Inside a robot's wrist joint, a bundle of thin-walled wires comes up through a turning steel tube, passes an 18 mm hole in a fixed circuit board and bends over to a tie above it. The tube has a 14 mm bore and ends 1 mm below the board, which is 1.6 mm thick; a bridge crosses 15 mm above the board. The joint turns up to a full turn each way, so the wires twist and rub at the hole all their life. This part must guide them there, keep them off the edges of board and tube, and stay put without touching the tube. 1800 a year.

Wires that rub for years want a smooth, rounded edge, which a drilled board can't give. A small bush in PA6, a tough plastic that slides well, lines the hole; at 1800 a year it is injection moulded.

Its bore is 14 mm, the same as the tube's, so there is no step to catch a wire. The upper mouth is rounded with 2 mm, where the bundle bends over. A collar 20 mm across and 2.5 mm high rests on the board and gives that radius its height.

The shank is 17.8 mm, which leaves 0.1 mm all round for glue, and ends flush with the board's underside, so the 1 mm gap to the turning tube stays open. The mould parts under the collar, whose rim has 1.5° of draft. The gate sits in that rim, where its mark can't touch a wire.

CAD program (build123d, mm):

```python
"""Wrist cable bush. Bonded in the wrist board's hole, its collar on z = 0. The trunk bends over its round mouth, clear of the turning tube's edge."""

import math
from dataclasses import dataclass
from build123d import *

LEAD_IN = 0.5
MOULD_DRAFT = 1.5
MOUTH_BOSS = 2
PILOT_HEIGHT = 2  # of the bearing plates in the stator sleeve
CAM_PILOT = 3  # of the motor shaft in the wave generator
SNAP_RING = (2.3, 1.5)
SNAP_LAND = 2
BEARING_WALL = 2  # between locating bearing and shaft seal
CABLE_BUSH = (20, 2.5, 2)  # in the wrist board's hole: collar's diameter and height, radius of the mouth
WINDING_GAP = 1.5
ROTOR_ROOM = 5  # from the front plate's hub to the stack, for the shaft's collar
WAVE_WASHER_ROOM = 1.5
ENCODER_PLATE = 3
HEAD_SIZE = (10, 20, 8)  # encoder read head: radial, along the ring, axial
HEAD_GAP = 0.5
TRACK_LIFT = 0.5
RING_SCREW = (2, 3)
RACE_PILOT = 2
PILLAR = 12
BOARD = 1.6


@dataclass(frozen=True)
class Seam:
    """A link's neck over the spigot of an output flange or tube end; radial screws join them under a band."""
    neck: float  # outer diameter
    spigot: float
    depth: float  # of the spigot in the link
    window: float  # width of the band's groove
    lap: float  # of the neck under the joint's skirt
    m: float
    screw: float  # length
    count: int
    row: float  # of screws, behind the seam


WRIST_SEAM = Seam(89, 82, 9, 7, 3, 3, 10, 12, 3.4)


@dataclass(frozen=True)
class CupSet:
    """A gear whose circular spline stands still, and whose flexspline drives the output flange by its boss. It has no brim, so a barrel takes it one size larger than a hat set"""
    limits: tuple  # N m: mean of a cycle, starts and stops
    length: float  # from the boss to the circular spline
    boss: tuple  # diameter, bore, thickness
    screws: tuple  # through the boss: thread, circle, length
    count: int
    web: tuple  # of the output flange, under the cup: diameter, thickness, thickness at the screws
    sleeve: tuple  # hardened track of the cam seal, on the cable tube


@dataclass(eq=False)
class Module:
    """One size of joint. Its origin is the housing's output end; z runs to the cap, x along the branch."""
    name: str
    seam: Seam
    d: float  # barrel
    wall: float
    branch_d: float
    branch_z: float
    reach: float  # along the branch, to the next joint's housing
    blend: float  # between barrel and branch
    rim_z: float  # where the cap's seam crosses the axis
    crown_z: float
    crown_edge: float
    bead: tuple  # round the cap's rim: standing out, high
    cap_wall: float
    cap_screws: tuple  # thread, circle, count
    # gear and output bearing
    gear_size: int
    ratio: int
    gear_d: float
    gear_l: float
    gear_screws: tuple  # thread, circle, length
    spline: tuple  # circular spline: diameter, width
    flange_screws: tuple  # thread, circle, length
    race_d: float
    roller: float
    brim: float  # between output bearing and front plate: a hat's brim, or a cup set's circular spline
    output_seal: tuple
    cam_seal: tuple  # at the wave generator's nose: on it in a hat set, in it in a cup set
    gear_o_rings: tuple  # bore at the turning faces, bore at the brim, cord
    dowel: float
    spline_dowel: float  # length
    # motor
    motor: tuple  # stator diameter, stack length, stator bore, rotor bore
    winding: tuple  # height over the stack, bare rim
    sleeve_d: float
    plates: tuple  # front, rear
    lead_slot: float  # in the rear plate
    tie_screws: tuple  # thread, circle, length
    front_bearing: tuple
    rear_bearing: tuple
    wave_washer: tuple  # sheet, waves, N as fitted
    shaft_seal: tuple
    shaft_bore: float
    cam_screws: tuple  # thread, circle, length
    tube: tuple  # cable tube: seats, bore
    tube_bearing: tuple
    # brake, encoders and board
    brake: tuple  # diameter, length, hub length
    brake_seat: tuple  # diameter, across flats
    brake_screws: tuple  # thread, circle, length
    circlip: tuple  # DIN 471: groove diameter, thickness, lug
    encoder: tuple  # ring diameter, seat on the encoder hub
    board: tuple  # diameter, cable hole, pillar circle
    # ratings: motor N m and A, brake N m, joint N m lasting and peak, degrees a second
    ratings: tuple
    # heat block of the large boards
    heat_leg: tuple = ()  # radius of its outer face, width
    heat_screws: tuple = ()  # thread, radius, length, spacing
    cup: CupSet = None  # without it, the gear is a hat set

    def __post_init__(self):
        self.pitch_d = round(self.gear_size * 2.54, 1)
        self.ledge_z = self.gear_l + self.plates[0]
        self.ledge_bore = self.gear_screws[1] - 2 * self.gear_screws[0]
        self.race_z = self.ledge_z + 2 * self.gear_screws[0] - self.gear_screws[2]
        if self.cup:  # the wave generator lies at the front plate, so bearing and seal stand out toward the motor
            self.spline_z = self.gear_l - self.spline[1]
            self.boss_z = self.spline_z - self.cup.length
            self.web_z, self.mouth_z = (self.boss_z - thick for thick in self.cup.web[1:])
            self.inner_ring_z = self.seam.lap - RACE_PILOT
            self.flange_z = self.inner_ring_z
            self.shaft_z = self.gear_l - 2 * CAM_PILOT
            self.seal_z = self.gear_l + SNAP_LAND + SNAP_RING[1] + self.front_bearing[2] + BEARING_WALL
            self.stack_z = self.seal_z + self.shaft_seal[2] + LEAD_IN + ROTOR_ROOM
        else:
            self.web_z, self.mouth_z = -self.seam.depth, -self.seam.depth - MOUTH_BOSS
            self.inner_ring_z = self.spline[1]
            self.flange_z = 0
            self.shaft_z = self.spline[1] - 0.5
            self.seal_z = self.ledge_z + PILOT_HEIGHT - LEAD_IN - self.shaft_seal[2]
            self.stack_z = self.ledge_z + PILOT_HEIGHT + WINDING_GAP + self.winding[0]
        self.race_bore = self.pitch_d + 3
        self.cam_screw_z = self.shaft_z + 2 * self.cam_screws[0] - self.cam_screws[2]
        self.cam_bore = self.front_bearing[0] - 0.5
        self.shoulder_z = self.seal_z - BEARING_WALL
        self.front_bearing_z = self.shoulder_z - self.front_bearing[2]
        self.snap_z = self.front_bearing_z - SNAP_RING[1]
        self.nose_z = self.snap_z - SNAP_LAND
        self.stack_end = self.stack_z + self.motor[1]
        self.rear_z = self.stack_end + self.winding[0] + WINDING_GAP + PILOT_HEIGHT
        self.brake_z = self.rear_z + self.plates[1]
        self.washer_z = self.brake_z - 1.5 - WAVE_WASHER_ROOM
        self.rear_bearing_z = self.washer_z - self.rear_bearing[2]
        self.circlip_z = self.brake_z + self.brake[2]
        self.plate_z = self.brake_z + self.brake[1]
        self.encoder_z = self.plate_z + ENCODER_PLATE
        self.shaft_end = self.encoder_z + TRACK_LIFT
        self.board_z = self.encoder_z + PILLAR
        self.tube_end = self.board_z - 1
        self.ring_seat = self.tube[0] - 1
        self.ring_hub_d = self.ring_seat + 2 * RING_SCREW[1]
        self.head_r = self.encoder[0] / 2 + HEAD_GAP + 1 + HEAD_SIZE[0] / 2
        self.sleeve_bore = self.motor[0] - 2


WRIST = Module(
    "Wrist", WRIST_SEAM, d=96, wall=4, branch_d=94, branch_z=58, reach=70, blend=8, rim_z=94, crown_z=127, crown_edge=7, bead=(1.3, 7), cap_wall=2, cap_screws=(3, 84, 4),
    gear_size=20, ratio=100, gear_d=90, gear_l=29, gear_screws=(3, 84, 30), spline=(70, 7.5), flange_screws=(3, 62, 20), race_d=72, roller=6, brim=3, output_seal=(72, 78, 3), dowel=3,
    cam_seal=(32, 42, 4), gear_o_rings=(55, 77, 1), spline_dowel=14,
    motor=(60, 16, 43, 33), winding=(4.5, 1.8), sleeve_d=65, plates=(5, 4), lead_slot=8, tie_screws=(3, 69, 40), front_bearing=(30, 42, 7), rear_bearing=(25, 37, 7), shaft_seal=(35, 42, 4),
    wave_washer=(0.4, 3, 50), shaft_bore=19, cam_screws=(2.5, 24.5, 8), tube=(17, 14), tube_bearing=(17, 23, 4),
    brake=(56, 14, 7), brake_seat=(24, 22), brake_screws=(3, 49, 22), circlip=(22.9, 1.2, 4.4), encoder=(32, 27), board=(70, 18, 62), ratings=(0.75, 7, 1, 56, 107, 210))
GLUE_LINE = 0.1


def tan(angle):
    return math.tan(math.radians(angle))


def section(*corners):
    """Half section of a round piece. A corner is (diameter, z) or (diameter, z, chamfer)."""
    points = []
    spots = [Vector(c[0] / 2, c[1]) for c in corners]
    for k, (corner, spot) in enumerate(zip(corners, spots)):
        sides = (spots[k - 1], spots[(k + 1) % len(spots)])
        points += [spot + (p - spot).normalized() * corner[2] for p in sides] if len(corner) > 2 else [spot]
    with BuildSketch(Plane.XZ) as half:
        with BuildLine():
            Polyline(*points, close=True)
        make_face()
    return half.sketch


(collar, high, mouth), bore, shank = CABLE_BUSH, WRIST.tube[1], WRIST.board[1] - 2 * GLUE_LINE
with BuildPart() as bush:
    revolve(section((bore, -BOARD, 0.3), (shank, -BOARD, 0.3), (shank, 0), (collar, 0), (collar - 2 * high * tan(MOULD_DRAFT), high), (bore, high)), Axis.Z)
    fillet(bush.edges().group_by(Axis.Z)[-1].sort_by(SortBy.LENGTH)[0], mouth)

result = bush.part
```
